- Four of these hold each removable ABS side panel of a bench instrument against a fixed lip that runs round the panel's edge.
- The lip is 2 mm thick and lies flat against the panel's inner face. Its free edge is 1 mm from where the hook may begin to stand off the panel.
- To come off, the panel moves 12 mm rearward and then 4.5 mm down. The lip's edge faces straight rearward at one hook and is turned 6°, 68° and 83° towards facing down at the others. All four must come free.
- Someone may tug the panel outward with 50 N; assume one hook takes it all.
- Hidden inside, room temperature.
- 480 a year.

The removal path sets the reach. At the 83° hook the panel only moves 12 cos 83° + 4.5 sin 83° = 5.9 mm away from the lip. A 6 mm tongue, less the 1 mm gap, overlaps by 5 mm and just comes free. A tongue 1 mm longer would catch.

It is ABS like the panel, so it bonds on and no screw shows outside. At this size it is quickly milled from sheet: a block 30 x 18 x 4.5 mm with one step cut into it. The foot takes 12 mm of the length and gives 360 mm² for the adhesive.

The step is 2.4 mm deep, so the 2 mm lip has 0.4 mm of play and the panel slides on without force. That leaves a tongue 2.1 mm thick. With 50 N at its very tip the stress is 300 N mm / 22 mm³, about 14 MPa, well below what ABS stands.

CAD program (FreeCAD, mm):

```python
"""Panel hook."""

import FreeCAD as App
import Part
from FreeCAD import Vector

TRIM_LIP_T = 2
HOOK_L = 30
HOOK_FOOT = 12
HOOK_LIP = 6
HOOK_T = 4.5
HOOK_PLAY = 0.4


def both(size, middle=0):
    return middle - size, middle + size


def span(xs, ys, radius):
    """A rounded rectangle between two x and two y, as a face."""
    (x0, x1), (y0, y1) = xs, ys
    r = radius
    d = r * 0.5 ** 0.5
    edges = [
        Part.LineSegment(Vector(x0 + r, y0, 0), Vector(x1 - r, y0, 0)),
        Part.Arc(Vector(x1 - r, y0, 0), Vector(x1 - r + d, y0 + r - d, 0), Vector(x1, y0 + r, 0)),
        Part.LineSegment(Vector(x1, y0 + r, 0), Vector(x1, y1 - r, 0)),
        Part.Arc(Vector(x1, y1 - r, 0), Vector(x1 - r + d, y1 - r + d, 0), Vector(x1 - r, y1, 0)),
        Part.LineSegment(Vector(x1 - r, y1, 0), Vector(x0 + r, y1, 0)),
        Part.Arc(Vector(x0 + r, y1, 0), Vector(x0 + r - d, y1 - r + d, 0), Vector(x0, y1 - r, 0)),
        Part.LineSegment(Vector(x0, y1 - r, 0), Vector(x0, y0 + r, 0)),
        Part.Arc(Vector(x0, y0 + r, 0), Vector(x0 + r - d, y0 + r - d, 0), Vector(x0 + r, y0, 0)),
    ]
    return Part.Face(Part.Wire([e.toShape() for e in edges]))


def slab(xs, ys, zs):
    """A box between two x, two y and two z."""
    return Part.makeBox(xs[1] - xs[0], ys[1] - ys[0], zs[1] - zs[0], Vector(xs[0], ys[0], zs[0]))


hook = span(both(HOOK_L / 2), (-HOOK_FOOT, HOOK_LIP), 2).extrude(Vector(0, 0, HOOK_T))
hook = hook.cut(slab(both(HOOK_L), (0, HOOK_L), (0, TRIM_LIP_T + HOOK_PLAY)))

result = hook.removeSplitter()
Part.show(result)
```
